This nut holds a pool cleaner's hose swivel on the body's neck and carries a guard wheel. Zero is the neck's end; up is toward the hose.

- Neck: M48 x 2 from -6.5 to 0; below it a 47.4 mm band down to a flange at -13. Round the band are 22 notches, at least 3 mm wide, centred at -8.5, floor at 20.8 mm radius.
- Washer to clamp: foot 45.3 mm across, top at +2.8. Its upper rim, 42.9 mm, from +15.8 to +18.2, has two opposite catches, 6 mm wide and 44.1 mm across.
- Above it turns a 42.4 mm flange; then a bush, flange top at +25.1, sleeve 38.6 mm. The hose pulls this up with 50 N.
- Wheel hub: from +2.5 to +36, with six spring barbs of 50.8 mm facing up at +7.2. Above them the bore is 52.8 mm and widens evenly to 53.4 mm at the top. It turns freely.

It must not work loose, yet open with a cross-head screwdriver. Pool water, sun; 30,000 a year.

PC is tough enough for a thread in a thin skirt. The nut is injection moulded in split halves round a core that is unscrewed.

A shoulder at +2.8 clamps the washer's foot. Above it the bore is 43.6 mm and tapers slightly, with two windows for the catches, so the swivel stays in the nut when it is taken off. A lip at the top, 3 mm thick at its hole and about 2.6 at its root, takes the hose's 50 N, at 0.14 MPa in shear.

Outside, two ridges of 52.2 mm carry the hub, with 0.3 mm a side at the lower and 0.5 mm at the upper. The barbs hook under the lower ridge, and the hub stands on a 66 mm flange.

For locking, two opposite lugs take ST2.2 x 6.5 screws. With its head seated, the point stands 1.8 mm deep in a notch and 1.1 mm off its floor. Three turns back free the nut. The flange's faces slope by 1 mm, so the split mould leaves them.

The model, in FreeCAD:

```python
"""Collar nut. Z = 0 is its skirt's mouth, 12.4 mm below the neck's end; up is toward the hose.
Stations (..._AT) are measured along the body's tube, where the neck's end is at 359."""

import math
import FreeCAD as App
import Part
from FreeCAD import Vector

DRAFT = 1  # degrees, on mould faces
BORE_DRAFT = 0.6  # degrees, on cores and ribs
LEAD = 0.5  # lead-in chamfers
RUN = 0.3  # running play, a side
GUIDE = 0.2  # play of pilots and journals, a side
THREAD_D, THREAD_PITCH, THREAD_AT, NECK_END_AT = 48, 2, 352.5, 359  # M48 x 2
WASHER_T = 2.8
GUIDE_AT = 370.5
GUIDE_L = 2.5
CATCH_W = 6
GLAND_L = 4.2
STOP_R = 17.9
RACE_T = 2.4
BALL_D = 3
BUSH_WALL, END_PLAY = 1.2, 0.3
NUT_AT = 346.6  # clear of the top flange, so that the nut always tightens on the washer
NUT_R, NUT_FLANGE_R, NUT_FLANGE_AT, NUT_FLANGE_T = 25.8, 33, 358.5, 3
NUT_BORE_R, NUT_SLEEVE_R, NUT_LIP_T = 21.8, 24.4, 3
NUT_CONE = 1  # fall of the flange's faces and the lip, so that the split mould leaves them
JOURNAL_R, JOURNAL_AT, JOURNAL_W = 26.1, 366.5, 3  # ridges that the wheel's hub runs on
LUG_R, LUG_W, LOCK_AT = 30, 8, 350.5
SCREW_HEAD_D = 4.2
SCREW_PILOT_D = 1.7
SCREW_SEAT_R = 28.4
THREAD_R = THREAD_D / 2
NUT_CREST_R = THREAD_R - 0.54 * THREAD_PITCH  # all that the nut is screwed over must pass its thread's crests
NUT_THREAD_AT = THREAD_AT + LEAD  # under it the skirt is plain
SHOULDER_AT = NECK_END_AT + WASHER_T
GLAND_AT = GUIDE_AT + GUIDE_L
BALLS_AT = GLAND_AT + GLAND_L
RACE_AT = BALLS_AT + BALL_D
BUSH_AT = RACE_AT + RACE_T + END_PLAY
NUT_LIP_AT = BUSH_AT + BUSH_WALL
BUSH_R = STOP_R + GUIDE + BUSH_WALL


def slope(length, degrees=BORE_DRAFT):
    return length * math.tan(math.radians(degrees))


def outline(points, radii=(), x=0):
    """A polygon of (y, z) with rounded corners; the radii go with the points, 0 for a sharp corner."""
    corners = [Vector(x, y, z) for y, z in points]
    radii = [*radii, *[0] * (len(corners) - len(radii))]
    starts, ends, arcs = [], [], []
    for i, (corner, radius) in enumerate(zip(corners, radii)):
        if not radius:
            starts.append(corner)
            ends.append(corner)
            arcs.append(None)
            continue
        back = (corners[i - 1] - corner).normalize()
        ahead = (corners[(i + 1) % len(corners)] - corner).normalize()
        half = back.getAngle(ahead) / 2
        start = corner + back * (radius / math.tan(half))
        end = corner + ahead * (radius / math.tan(half))
        middle = corner + (back + ahead).normalize() * (radius / math.sin(half) - radius)
        starts.append(start)
        ends.append(end)
        arcs.append(Part.Arc(start, middle, end).toShape())
    edges = []
    for i, arc in enumerate(arcs):
        edges.append(Part.LineSegment(ends[i - 1], starts[i]).toShape())
        if arc:
            edges.append(arc)
    return Part.Wire(edges)


def rounded_rectangle(width, height, radius, z, x):
    """Centred on (x, 0, z), square to X."""
    y, low, high = width / 2, z - height / 2, z + height / 2
    return outline([(-y, low), (y, low), (y, high), (-y, high)], [radius] * 4, x)


def turned(points, radii=()):
    """A section of (radius, z) revolved about Z; its seam is at +Y, clear of other features."""
    return Part.Face(outline(points, radii)).revolve(Vector(0, 0, 0), Vector(0, 0, 1), 360)


def nut_bore_radius(station):
    return NUT_BORE_R - slope(station - SHOULDER_AT)


def nut_bore():
    """From the skirt's mouth up through the lip."""
    start, run_out, shoulder, lip = NUT_THREAD_AT - NUT_AT, NECK_END_AT + 1 - NUT_AT, SHOULDER_AT - NUT_AT, NUT_LIP_AT - NUT_AT
    hole = BUSH_R + GUIDE / 2
    return [(THREAD_R + LEAD, 0), (THREAD_R + GUIDE, LEAD), (THREAD_R + GUIDE / 2, start - 0.1), (THREAD_R, start), (THREAD_R, run_out - 0.6), (NUT_CREST_R, run_out), (NUT_CREST_R, shoulder),
            (NUT_BORE_R, shoulder), (nut_bore_radius(NUT_LIP_AT), lip), (hole + 0.3, lip), (hole, lip + 0.3), (hole, lip + NUT_LIP_T)]


flange, journal, top = NUT_FLANGE_AT - NUT_AT, JOURNAL_AT - NUT_AT, NUT_LIP_AT + NUT_LIP_T - NUT_AT
seat, lock, rim = flange + NUT_FLANGE_T, LOCK_AT - NUT_AT, top - NUT_CONE
nut = turned([*reversed(nut_bore()), (NUT_R, 0), (NUT_R, flange - NUT_CONE), (NUT_FLANGE_R, flange), (NUT_FLANGE_R, seat + 0.1 - NUT_CONE), (NUT_SLEEVE_R + 0.4, seat + 0.1),
              (NUT_SLEEVE_R + 0.4, journal - 0.05), (JOURNAL_R, journal), (JOURNAL_R, journal + JOURNAL_W / 2), (NUT_SLEEVE_R, journal + JOURNAL_W + 1),
              (NUT_SLEEVE_R, rim - JOURNAL_W - 1.5), (JOURNAL_R, rim - JOURNAL_W), (JOURNAL_R, rim - 1.5), (JOURNAL_R - 1.5, rim)],
             [0] * len(nut_bore()) + [0.6, 1, 1, 1])  # skirt, flange and the wheel's two ridges

# for a lock screw
lug_h, lug_z = flange + 1.6, (flange + 1.6) / 2 + 0.4
inset = slope(LUG_R - THREAD_R - 1, 3)
lug = Part.makeLoft([rounded_rectangle(LUG_W, lug_h, 2.5, lug_z, THREAD_R + 1),
                     rounded_rectangle(LUG_W - 2 * inset, lug_h - 2 * inset, 2.5 - inset, lug_z, LUG_R)], True, True)
tip = max(lug.Faces, key=lambda face: face.CenterOfMass.x)
lug = lug.makeFillet(1, tip.Edges)
nut = nut.fuse([lug, lug.mirror(Vector(0, 0, 0), Vector(1, 0, 0))]).removeSplitter()

pilot, sink, floor = SCREW_PILOT_D / 2, SCREW_HEAD_D / 2 + 0.2, SCREW_SEAT_R
for way in (1, -1):  # cored, counterbored pilot holes
    out = Vector(way, 0, 0)
    nut = nut.cut(Part.makeCone(pilot, pilot + slope(floor - NUT_BORE_R), floor - NUT_BORE_R,
                                Vector(way * NUT_BORE_R, 0, lock), out))
    depth = LUG_R + 1 - floor  # 1 mm past the lug's face
    nut = nut.cut(Part.makeCone(sink, sink + slope(depth, DRAFT), depth, Vector(way * floor, 0, lock), out))

# windows for the washer's catches
window = rounded_rectangle(CATCH_W + 1, RACE_T + 2 * RUN, 0.4, BALLS_AT - RACE_T / 2 - NUT_AT, -JOURNAL_R)
nut = nut.cut(Part.Face(window).extrude(Vector(2 * JOURNAL_R, 0, 0)))

result = nut
Part.show(result)
```
